A pool cleaner trails a soft hose that whips about and stirs up silt. This part ends that hose and makes the jet that whips it.

- Datum: the hose's end face; distances run away from the hose.
- Hose: PVC, 8 bore, 13 outside. A collar 21 long squeezes it from outside, just behind the end.
- A soft wear ring, 31 outside, 13.8 bore, 9 wide at most and 8 at its bore, sits midway between 0 and 10 and must stay there.
- A foam scrubber, 48 across and 70 long, starts at 12. Its hole is 9.8 across as far as 48, then flares out. It is pulled on by hand, and must not come off in use.
- Up to 7 L/min arrives; the jet should push with at least 1 N.
- It drags over plaster and vinyl, in chlorinated water.
- 100,000 a year.

From the hose outward there are three stations on one round shape. First comes a barb, 14 long with a 9.3 mm edge, which lies under the collar's squeeze. Next is a seat 14.2 across for the wear ring, which is stretched 0.4 onto it. A flange 16 across stops the ring moving outward, and the hose and its collar close the other side.

The stem for the scrubber is 11 across, with three barbs 0.8 proud that point back against the pull. It ends at 48, where the foam's hole begins to flare, so the jet leaves freely.

The jet is 3.5 across: 117 ml/s through 9.6 mm² leaves at 12 m/s and pushes with 1.4 N. A short straight land steadies it.

Acetal is tough and slides over plaster. The mould parts along the barbs, and one tapering pin from the hose's end forms the bore.

The model, in build123d:

```python
"""Tail tip."""

from build123d import *

HOSE_BORE = 9
BARB_L = 14
TAIL_D = 13
RING_W = 10
TIP_D = 16
TIP_L = 38
TAIL_BORE, TAIL_PORT_BORE, TAIL_JET_D, TIP_STEM_D = 8, 5.2, 3.5, 11


def outline(points, plane=Plane.XY):
    """A polygon; a corner (u, v, radius) is rounded."""
    with BuildSketch(plane) as sketch:
        corners = [p[:2] for p in points]
        area = sum(a[0] * b[1] - a[1] * b[0] for a, b in zip(corners, corners[1:] + corners[:1]))
        Polygon(*(corners if area > 0 else corners[::-1]), align=None)
        for u, v, radius in (p for p in points if len(p) == 3):
            fillet(sketch.vertices().sort_by_distance((u, v, 0))[0], radius)
    return sketch.sketch


def turned(points, plane=Plane.XY):
    """The profile (radius, height) revolved about the plane's z."""
    with BuildPart() as solid:
        revolve(outline(points, Plane.XZ), Axis.Z)
    return solid.part.moved(plane.location)


def barb(start, bore=HOSE_BORE):
    """Outer profile of a barb for a hose of that bore, from its root."""
    r = bore / 2 + 0.15
    return [(r, start), (r, start + BARB_L - 5), (r + 0.5, start + BARB_L - 4.5), (r - 0.4, start + BARB_L)]


def tip_bore():
    end = RING_W + TIP_L
    return turned([(0, -BARB_L), (TAIL_PORT_BORE / 2 + 0.1, -BARB_L), (TAIL_JET_D / 2 + 0.4, end - 4), (TAIL_JET_D / 2, end - 2.5), (TAIL_JET_D / 2, end), (0, end)])


# A barb under the last collar, a seat for the last ring, three barbs for the scrubber, and the jet at its end
r, stem, seat, end = TIP_D / 2, TIP_STEM_D / 2, TAIL_D / 2 + 0.6, RING_W + TIP_L
teeth = [p for z in (end - 26, end - 16, end - 6) for p in ((stem, z - 0.2), (stem + 0.8, z), (stem + 0.8, z + 0.5), (stem, z + 3))]
with BuildPart() as tip:
    add(turned([(0, -BARB_L), *((radius, -z) for radius, z in barb(0, TAIL_BORE)[::-1]), (seat - 0.6, 0), (seat, 1), (seat, RING_W), (r, RING_W), (r, RING_W + 1.5), (stem, RING_W + 2), *teeth, (stem, end), (0, end)]))
    add(tip_bore(), mode=Mode.SUBTRACT)

result = tip.part
```
